Between a foot plate and a top plate, both of mild steel, 185 x 260 mm and on one vertical axis, something must hold the two 70 mm apart and stay joined to both for good. Together they form a rest for loose parts on the deck of an indoor assembly cart; up to 250 N may lie at the very end of the 4 mm thick top plate, 130 mm from the axis. Four screws in the foot, at 160 x 195 mm about the axis, are driven from above through 10 mm holes, and their paths must stay free. Yearly need: 60.

A length of square tube does this with two square saw cuts and no machining. S235 welds to both plates without trouble.

The section is 100 x 100 x 3 mm. Strength does not decide it: 250 N at 130 mm is 33 N m, which gives about 1 MPa. What counts is how far the thin top plate hangs over. A 100 mm tube leaves 80 mm at each end; a 50 mm tube would leave 105 mm. Going wider would crowd the screws, whose nearest line lies 80 mm from the axis. At 100 mm, there are 25 mm between the tube's face and the drivers' holes. The length is the full 70 mm gap.

CAD program (build123d, mm):

```python
"""Pad post."""

from build123d import *

DECK_TOP = 350
MAT_T = 3
LID_T = 3
LID_Z = DECK_TOP - MAT_T - LID_T
PAD_TOP = 432
PAD_POST = 100
PAD_FOOT_T = 5
PAD_WALL = 3
PAD_PLATE_T = 4
PAD_RUBBER_T = 6
PAD_POST_H = PAD_TOP - PAD_RUBBER_T - PAD_PLATE_T - PAD_FOOT_T - LID_Z - LID_T
side = PAD_POST
wall = PAD_WALL
length = PAD_POST_H

with BuildPart() as tube:
    with BuildSketch():
        RectangleRounded(side, side, 2 * wall)
        RectangleRounded(side - 2 * wall, side - 2 * wall, wall, mode=Mode.SUBTRACT)
    extrude(amount=length)

result = tube.part
```
